This wheel turns one scrubbing roller of a pool cleaner and carries one end of a rubber track. Measure outward from the track's inner edge. The track is 28 mm wide and has teeth along both edges for 18 pockets at 34.5 mm radius; its centre band, 20.4 wide, hangs 5 mm inside that radius. An HTD 5M belt, 9 wide, drives the wheel on 32 teeth with its middle at 8.5 mm on some rollers and 19.5 mm on others. It pulls up to 150 N at about 50 rpm. A separate outer rim, from 24.5 to 28 mm, is cemented on by a 40.2 mm spigot 4 mm long, with six notches. On the inner side comes a PVC tube of 65 mm outside diameter, which must flood and drain. The wheel runs on a fixed 12 mm axle through a flanged 12 × 14 × 12 bush, whose 1 mm flange faces a stop at 30.5 mm. We need 24,000 a year, for chlorinated water.

One moulding can serve every roller if its belt teeth span both lanes, so the toothed ring is 21 mm long. At the pull of 150 N it carries 150 × 25.5 mm = 3.8 N m.

ASA stands the water and cements to both tube and rim. Track pockets are cut into a 4 mm web at the inner edge only. A second rim in the same piece would trap the belt teeth in the mould, which is why the outer one is separate.

The ring is hollow, 40 mm across, leaving about 2.6 mm under the belt's grooves. Six ribs tie it to the hub and stand in the rim's notches, so they also key the rim. A skirt 15.5 mm deep, bored 65.1 mm, takes the tube: 3.8 N m is only 117 N around that joint. Six 6.8 mm holes in the web let the tube flood and drain. The hub's bush seat is reamed to 13.92 mm after moulding, to grip the 14 mm bush.

CAD program (CadQuery, mm):

```python
"""Track wheel. Its origin lies on the outer face of the web."""

import math
import cadquery as cq

DRAFT = 1
RIB_DRAFT = 0.6
TUBE_D = 65
SKIRT_X = 157
TRACK_X = 173
TRACK_W = 28
RIM_R = 34.5
RIM_W = 3.5
RIM_TEETH = 18
COG_H = 2.5
POCKET_W = 7
BUSH_SEAT = 13.92
WEB_T = 4
WHEEL_HOLLOW = 40
WHEEL_RIBS = 6
HUB_END_X = 202
WEB_X = TRACK_X + RIM_W - WEB_T
PITCH = 5
WHEEL_TEETH = 32
BELT_LAND = 0.57


def slope(degrees):
    return math.tan(math.radians(degrees))


def post(d, height, draft=RIB_DRAFT, z=0):
    """A round boss, or a core pin, of diameter d at its foot; a negative height hangs down."""
    top = d / 2 - abs(height) * slope(draft)
    axis = cq.Vector(0, 0, math.copysign(1, height))
    return cq.Workplane(obj=cq.Solid.makeCone(d / 2, top, abs(height), cq.Vector(0, 0, z), axis))


def toothed(teeth, length):
    """Teeth for an HTD 5M belt, standing on z = 0, a groove toward +x; they have their size half way up."""
    tips = teeth * PITCH / (2 * math.pi) - BELT_LAND
    profiles = []
    for z in (0, length):
        draft = (z - length / 2) * slope(0.51)
        profile = (
            cq.Sketch()
            .circle(tips - draft)
            .parray(tips - 0.35, 0, 360, teeth)
            .circle(1.85 + draft, mode="s")
            .reset()
            .vertices()
            .fillet(0.42 - draft)
            .reset()
        )
        profiles.append(profile.moved(cq.Location(cq.Vector(0, 0, z))))
    return cq.Workplane("XY").placeSketch(*profiles).loft(ruled=True)


def sprocket(thick):
    """A rim with pockets for the track's teeth, standing on z = 0, a pocket toward +x."""
    pocket = [
        (0, 0.6 - POCKET_W / 2),
        (2 * COG_H, -0.8 - POCKET_W / 2),
        (2 * COG_H, 0.8 + POCKET_W / 2),
        (0, POCKET_W / 2 - 0.6),
        (0, 0.6 - POCKET_W / 2),
    ]
    rim = (
        cq.Sketch()
        .circle(RIM_R)
        .parray(RIM_R - COG_H, 0, 360, RIM_TEETH)
        .polygon(pocket, mode="s")
        .reset()
    )
    return cq.Workplane("XY").placeSketch(rim).extrude(thick, taper=DRAFT)


skirt, lanes, hub = WEB_X - SKIRT_X, TRACK_W - 2 * RIM_W, HUB_END_X - TRACK_X - RIM_W
wheel = toothed(WHEEL_TEETH, lanes).cut(post(WHEEL_HOLLOW, lanes, -RIB_DRAFT))

# the ribs also key the rim
rib = cq.Workplane("XY").rect(WHEEL_HOLLOW + 2, 2.2).extrude(lanes - 1, taper=RIB_DRAFT)
for i in range(WHEEL_RIBS // 2):
    wheel = wheel.union(rib.rotate((0, 0, 0), (0, 0, 1), 30 + i * 720 / WHEEL_RIBS))

wheel = (
    wheel.union(post(19.6, hub))
    .union(sprocket(WEB_T).translate((0, 0, -WEB_T)))
    .union(post(2 * RIM_R, -skirt, z=-WEB_T))
    .cut(post(TUBE_D + 0.1, -skirt, -RIB_DRAFT, z=-WEB_T))
    .cut(post(13.2, hub - 11 + WEB_T, -RIB_DRAFT, z=-WEB_T))
)

# the tube floods and drains here
drain = post(6.8, WEB_T, -DRAFT).val()
drains = (
    cq.Workplane("XY", origin=(0, 0, -WEB_T))
    .polarArray(15, 0, 360, WHEEL_RIBS)
    .eachpoint(lambda loc: drain.moved(loc), True)
)
bush_seat = cq.Workplane("XY", origin=(0, 0, hub)).circle(BUSH_SEAT / 2).extrude(-11.5)

result = wheel.cut(drains).cut(bush_seat)
```
